Design the skin that covers the top of a drone's nose, round the lid of its parachute bay. Datum: x from the centreline, y aft of the wing's leading edge, z up from the side seam.

- It reaches from the nose ring at y -322 to the centre section at y -8, and meets the belly at z 0.
- Outside it is 264 mm wide and 73 mm high, with a 110 mm flat on top between quarter ellipses.
- The lid needs an opening of x ±120, y -252 to -19, corners 14.
- Four 2 mm hinge screws pass at x ±34 and ±48, y -260.7, into a rim bonded underneath. The lid's springs load the hinges with up to 80 N.
- Two metal anchor straps for the parachute, 16 x 5 mm, rise through it at x ±82, y -313 to -308. They must not bear on it.
- Weather and petrol. 30 a year.

Little skin is left once the lid is cut out: 70 mm in front, 11 mm behind, and at each side a strip about 39 mm high. The deck therefore closes the shape and leaves the strength to the rim and frames under it. That suits 1.5 mm ABS, formed over a tool in one pull and then trimmed by router. The widest line is the lower edge, so nothing is undercut.

All edges that meet a neighbour are trimmed about 0.1 mm short for glue. Fuel-proof paint covers both faces.

The hinge screws get 2.2 mm holes. They slip through the ABS and bite in the rim, so the springs' 80 N does not hang on thin sheet. The straps pass through slots of 24 x 7 mm, with 1 mm free at each face and 4 mm at each edge, so that a strap which flexes as the canopy opens does not tear the deck.

The model, in build123d:

```python
"""Fore deck."""

import math
from collections import namedtuple
from build123d import *

X, Y, Z = Vector(1, 0, 0), Vector(0, 1, 0), Vector(0, 0, 1)
SIDES = {1: "Left", -1: "Right"}
SEAM, HALF_SEAM = 0.1, 0.09  # glue line at a formed skin's trimmed end, and where two skins meet
WALL = 1.5
HULL = [  # y, half width, top, bottom, widest line
    (-340, 132, 73, -76, 0), (655, 132, 73, -76, 0), (740, 127, 72.5, -74, 0), (840, 115, 71, -66, 0),
    (945, 100, 69, -50, 0), (1080, 79, 66.5, -26, 14), (1200, 56, 64, -6, 26), (1222, 50, 62, 0, 28),
    (1234, 42, 56, 5, 29), (1240, 28, 46, 13, 29)]
FLAT = {1: 55 / 132, -1: 0.25}  # share of the width that is flat, on top and below
NOSE = -322
CENTRE = (-8, 345)  # ends of the centre section
TAPER = HULL[1][0]
CROWN = HULL[0][2]
Hatch = namedtuple("Hatch", "front rear half_front half_rear corner")
LID = Hatch(-252, -19, 120, 120, 14)
HATCH_GAP = 0.6
FIREWALL = (NOSE, 9)
LID_HINGES = (-41, 41)
Hinge = namedtuple("Hinge", "width leaf t knuckle screws")
LID_HINGE = Hinge(24, 14, 1.4, 3, ((-7, 9), (7, 9)))
HINGE_CLEAR = 2.2
ANCHOR_T = 5
ANCHOR_SLOT = (24, 7)
FRONT_ANCHOR = Vector(82, sum(FIREWALL), 76)


def lines(*points):
    return [Edge.make_line(a, b) for a, b in zip(points, points[1:])]


def across(y):
    """The fuselage's cross plane at y; its normal points forward."""
    return Plane.XZ.offset(-y)


def hull_row(y):
    """Half width, top, bottom and widest line at y, on curves that never overshoot the rows."""
    k = max(i for i in range(len(HULL) - 1) if HULL[i][0] <= y)
    step = HULL[k + 1][0] - HULL[k][0]
    t, row = (y - HULL[k][0]) / step, []
    for c in range(1, 5):
        rates = [(b[c] - a[c]) / (b[0] - a[0]) for a, b in zip(HULL, HULL[1:])]
        slopes = [rates[0], *(2 * p * q / (p + q) if p * q > 0 else 0 for p, q in zip(rates, rates[1:])), rates[-1]]
        row.append((1 + 2 * t) * (1 - t) ** 2 * HULL[k][c] + t * t * (3 - 2 * t) * HULL[k + 1][c]
                   + step * t * (1 - t) * ((1 - t) * slopes[k] - t * slopes[k + 1]))
    return row


def arch(y, side, inset=0.0):
    """The upper (1) or lower (-1) half of the section at y: a flat between two quarter ellipses."""
    row, ahead = hull_row(y), hull_row(y - 0.1)
    half, top, bottom, mid = row
    lean = [inset * math.hypot(1, (a - b) / 0.1) for a, b in zip(row, ahead)]
    flat, wide, high = FLAT[side] * half, half - lean[0], top - lean[1] if side > 0 else bottom + lean[2]
    weights = [1, math.sqrt(0.5), 1]
    return [Edge.make_bezier((wide, mid), (wide, high), (flat, high), weights=weights),
            Edge.make_line((flat, high), (-flat, high)),
            Edge.make_bezier((-flat, high), (-wide, high), (-wide, mid), weights=weights)]


def along_hull(outline, front, rear):
    """The solid that outline(y) fills: straight up to the taper, lofted behind it."""
    solids = []
    if front < TAPER:
        solids.append(Solid.extrude(Face(across(front) * outline(front)), Y * (min(rear, TAPER) - front)))
    if rear > TAPER:
        start, stop = max(front, TAPER), min(rear, HULL[-4][0])
        count = max(round((stop - start) / 22), 3)
        places = [start + (stop - start) * k / count for k in range(count + 1)]
        places += [stop + (rear - stop) * f for f in (0.3, 0.55, 0.73, 0.86, 0.95, 1) if rear > stop]
        solids.append(Solid.make_loft([across(y) * outline(y) for y in places]))
    return solids[0].fuse(solids[1]) if solids[1:] else solids[0]


def half_shell(front, rear, side, outer=0.0, inner=WALL):
    def outline(y):
        a, b = arch(y, side, outer), arch(y, side, inner)
        return Wire(a + b + lines(a[0] @ 0, b[0] @ 0) + lines(a[-1] @ 1, b[-1] @ 1))
    return along_hull(outline, front, rear)


def off_the_seam(shell, side):
    return shell.split(Plane.XY.offset(side * HALF_SEAM), Keep.TOP if side > 0 else Keep.BOTTOM)


def formed_shell(front, rear, side):
    return off_the_seam(half_shell(front + SEAM, rear - SEAM, side), side)


def opening(hatch, grow=0.0, sideways=None):
    """A hatch's outline from above, grown all round or by less at its steep sides."""
    wider = grow if sideways is None else sideways
    front, rear = (hatch.half_front + wider, hatch.front - grow), (hatch.half_rear + wider, hatch.rear + grow)
    with BuildSketch() as outline:
        Polygon(front, rear, (-rear[0], rear[1]), (-front[0], front[1]), align=None)
        fillet(outline.vertices(), max(hatch.corner + grow, 2))
    return outline.sketch


def column(sketch, bottom=5):
    return Solid.extrude(sketch.face().moved(Pos(0, 0, bottom)), Z * 100)


def hinge_screws(hinge, leaf):
    """Screw heads in the fixed (-1) or moving (1) leaf, about the hinge's axis."""
    return [Pos(x, leaf * y, hinge.t - hinge.knuckle) for x, y in hinge.screws]


LID_AXIS = Vector(0, LID.front + HATCH_GAP / 2, CROWN + LID_HINGE.knuckle + SEAM)
LID_HINGE_PLACES = [Pos(LID_AXIS + X * x) for x in LID_HINGES]


def slot(place, length, width):
    with BuildSketch() as outline:
        with Locations(place):
            SlotOverall(length, width)
    return outline.sketch


def anchor_slots(anchor):
    return [slot((s * anchor.X, anchor.Y + ANCHOR_T / 2), *ANCHOR_SLOT) for s in SIDES]


def lid_screw_holes(leaf):
    return [h * s * Pos(0, 0, -LID_HINGE.t) for h in LID_HINGE_PLACES for s in hinge_screws(LID_HINGE, leaf)]


with BuildPart() as deck:
    add(formed_shell(NOSE, CENTRE[0], 1))
    add([column(cut) for cut in (opening(LID), *anchor_slots(FRONT_ANCHOR))], mode=Mode.SUBTRACT)
    with Locations(*lid_screw_holes(-1)):
        Cylinder(HINGE_CLEAR / 2, 6, mode=Mode.SUBTRACT)

result = deck.part
```
